This piece turns the corner between a robot's elbow joint and its forearm. Take the joint's axis and the end face of its output spigot as datum.

The joint's spigot is Ø128 f7, with 13 mm of it free, sixteen M5 radial threads 5.7 mm from its end and a hole for a 4 mm pin at 60 mm radius, on the forearm's side.

The forearm's centre line crosses the joint's axis at a right angle, 63.15 mm beyond that end face. Its Ø80 spigot ends 71 mm from the joint's axis and its Ø93 shoulder is at 96.5 mm. The spigot is turned to Ø79.96, to be bonded in an Ø80 bore as well as screwed. Sixteen M3 radial threads lie at 91.5 mm, and a hole for a 2.5 mm pin at 36.5 mm radius, on the side away from the joint. At both ends the pin lies midway between two threads.

A rubber band covers the screws at each end, with a bonded aluminium ring behind it. Together they need a step 1.5 mm deep and 15.5 mm wide at the joint, and 1.2 mm deep and 11 mm wide at the forearm.

Wires pass from one to the other inside. The joint holds 140 N m in work and can pass 700 N m in an emergency stop. People work beside it, so no sharp corners. Quantity: 1,000 a year.

A hollow right-angle bend that shrinks from Ø144 to Ø93 cannot be turned, and milling it from solid would waste most of the block. It is cast in A356, lying on its side round one core that comes out through both openings.

The outside is a smooth sweep of elliptical sections, so there is no edge to catch a hand. The wall is 5 mm in the plane of each section, and about 4.6 mm square to the surface where the bend narrows fastest. At the small end, the weakest ring, the section modulus is about 28,600 mm³, and three quarters of that through the screw holes, so 700 N m gives about 33 MPa.

Each collar is turned in its own chucking. The large bore is 12.5 mm deep. The small one is 25 mm deep, because the joint's full torque arrives there as bending: 700 / 0.025 is at least 28 kN at each end of the bore, where a 9 mm bore would see at least 78 kN.

A 9 mm flange behind each bore gives the spigot its seat and holds the clocking pin. The screw holes are countersunk, so that a cover band can lie over them.

CAD program (FreeCAD, mm):

```python
"""Elbow. J1 to J6 are the robot's joints, from its base outward; J3 is the elbow joint.
Its axis is z, and the end face of its spigot lies on z = 0. The joint is on the +z side, and the forearm's centre line runs along +x at z = -63.15."""

import math
import FreeCAD as App
import Part
from FreeCAD import Vector

ELBOW_OFFSET = 165.15  # upper arm's centre line to the forearm's
CLEARANCE = {2: 2.4, 3: 3.4, 4: 4.5, 5: 5.5, 6: 6.6, 8: 9}
SUNK_HEAD = 2.24  # ISO 10642, times the thread
LEAD_IN = 0.5
SEAM_SCREWS = 16
SEAM_GAP = 0.5  # between a collar's end and the next link
SCREW_SINK = 0.3  # of the seam screws, under the band
CAST_FILLET = 2


class Size:
    """One size of joint module."""

    def __init__(self):
        self.face = self.mouth + SEAM_GAP + self.collar  # origin to the output flange's face
        self.band_seat_r = self.seam_r - self.band


class Large(Size):
    """J1, J2 and J3."""

    mouth = 89
    seam_r, collar, ring, band = 72, 12.5, 3, 1.5
    spigot_r, way_r, seam_screw, seam_screw_z = 64, 56, 5, 5.7
    dowel, dowel_seat, dowel_r = 4, 5.5, 60


class Small(Size):
    """J4, J5 and J6."""

    mouth = 55.5
    seam_r, collar, ring, band = 46.5, 9, 2, 1.2
    spigot_r, way_r, seam_screw, seam_screw_z = 40, 33, 3, 4.5
    dowel, dowel_seat, dowel_r = 2.5, 4.5, 36.5


LARGE, SMALL = Large(), Small()
ELBOW_SEAT = 87  # J3 to the foot of the forearm's collar; the spigot's seat lies FOREARM_ROOT deeper, at 71
ELBOW_DROP = ELBOW_OFFSET - LARGE.face
ELBOW_WALL, ELBOW_FLANGE = 5, 9
FOREARM_ROOT = 16  # this seam takes J3's torque: the forearm's spigot is so much longer than a wrist's, and is bonded as well as screwed
ELBOW_ROWS = [(15, 154, 70), (30, 145, 65), (45, 132, 57), (60, 119, 51), (75, 110, 47)]
ELBOW_SEAM = App.Placement(Vector(ELBOW_SEAT, 0, -ELBOW_DROP), App.Rotation(Vector(0, 1, 0), 90))
ELBOW_COLLARS = (LARGE, App.Placement(), 0), (SMALL, ELBOW_SEAM, FOREARM_ROOT)


def turned(*corners):
    """A round piece about z, from the corners (r, z) of its half section."""
    points = [Vector(r, 0, z) for r, z in corners + corners[:1]]
    return Part.Face(Part.makePolygon(points)).revolve(Vector(0, 0, 0), Vector(0, 0, 1), 360)


def placed(shape, placement):
    return shape.transformed(placement.toMatrix())


def spaced(count, start=0.0):
    """Even angles round a circle, the first at a fraction of their pitch."""
    return [360 * (k + start) / count for k in range(count)]


def seam_screw_places(s, r):
    outward = App.Placement(Vector(r, 0, s.seam_screw_z), App.Rotation(Vector(0, 1, 0), 90))
    return [App.Placement(Vector(0, 0, 0), App.Rotation(Vector(0, 0, 1), angle)) * outward
            for angle in spaced(SEAM_SCREWS, 0.5)]


def collar_blank(s):
    """A collar before boring, from the end of the elbow's body at z = -ring."""
    r = s.band_seat_r
    return turned((0, -s.ring), (r, -s.ring), (r, s.collar - LEAD_IN), (r - LEAD_IN, s.collar), (0, s.collar))


def collar_bore(s, sunk):
    """The spigot's bore down to its seat, and the way through the flange behind it.
    sunk: how much deeper than usual the seat lies in its collar."""
    end = -sunk - 1.5 * ELBOW_FLANGE
    return turned((0, end), (s.way_r, end), (s.way_r, -sunk), (s.spigot_r, -sunk), (s.spigot_r, s.collar - LEAD_IN),
                  (s.spigot_r + 2 * LEAD_IN, s.collar + LEAD_IN), (0, s.collar + LEAD_IN))


def collar_holes(s, seam, sunk):
    lead = 0.4

    # seam screws
    r = CLEARANCE[s.seam_screw] / 2
    sink_r = SUNK_HEAD * s.seam_screw / 2 + SCREW_SINK
    depth = s.band_seat_r - s.spigot_r + 0.5
    screw = turned((0, lead), (sink_r + lead, lead), (r, r - sink_r), (r, -depth), (0, -depth))
    holes = [placed(screw, seam * at) for at in seam_screw_places(s, s.band_seat_r)]

    # seam dowel, reamed
    r, core = s.dowel / 2, (s.dowel - 0.2) / 2
    sink_r = r + 0.3
    depth = s.dowel_seat + 1
    dowel = turned((0, lead), (sink_r + lead, lead), (r, r - sink_r), (r, -depth), (core, -depth), (0, -depth - 0.6 * core))
    holes.append(placed(dowel, seam * App.Placement(Vector(s.dowel_r, 0, -sunk), App.Rotation())))
    return holes


def elbow_body(wall=0.0):
    """The elbow's outside, or with a wall its inside. J3's seat lies on z = 0 and the forearm runs along x."""
    corner = Vector(ELBOW_SEAT - SMALL.ring, 0, -LARGE.ring)
    first, last = corner.x - LARGE.seam_r, ELBOW_DROP - LARGE.ring - SMALL.seam_r
    rows = [(0, first + 2 * LARGE.seam_r, LARGE.seam_r), *ELBOW_ROWS, (90, last + 2 * SMALL.seam_r, SMALL.seam_r)]
    wires = []
    for angle, far, half_width in rows:
        near, turn = first + (last - first) * angle / 90, math.radians(angle)
        out, normal = Vector(-math.cos(turn), 0, -math.sin(turn)), Vector(math.sin(turn), 0, -math.cos(turn))
        ellipse = Part.Ellipse(Vector(0, 0, 0), max((far - near) / 2, half_width) - wall, half_width - wall).toShape()
        ellipse.Placement = App.Placement(corner + out * ((near + far) / 2),
                                          App.Rotation(out * -1, Vector(0, -1, 0), normal, "ZXY"))
        wires.append(Part.Wire([ellipse]))
    return Part.makeLoft(wires, True, False, False, 8)


def elbow_room():
    """The cored inside, which leaves a flange behind each collar."""
    size = 200
    end = ELBOW_SEAT - FOREARM_ROOT - ELBOW_FLANGE
    box = Part.makeBox(size, size, size, Vector(end - size, -size / 2, -ELBOW_FLANGE - size))
    room = elbow_body(ELBOW_WALL).common(box).Solids[0]
    edges = [e for f in room.Faces if isinstance(f.Surface, Part.Plane) for e in f.Edges]
    return room.makeFillet(CAST_FILLET, edges)


elbow = elbow_body()
for s, seam, _ in ELBOW_COLLARS:
    elbow = elbow.fuse(placed(collar_blank(s), seam))
elbow = elbow.cut(elbow_room())
for s, seam, sunk in ELBOW_COLLARS:
    elbow = elbow.cut(placed(collar_bore(s, sunk), seam))
elbow = elbow.cut([hole for collar in ELBOW_COLLARS for hole in collar_holes(*collar)])

result = elbow
Part.show(result)
```
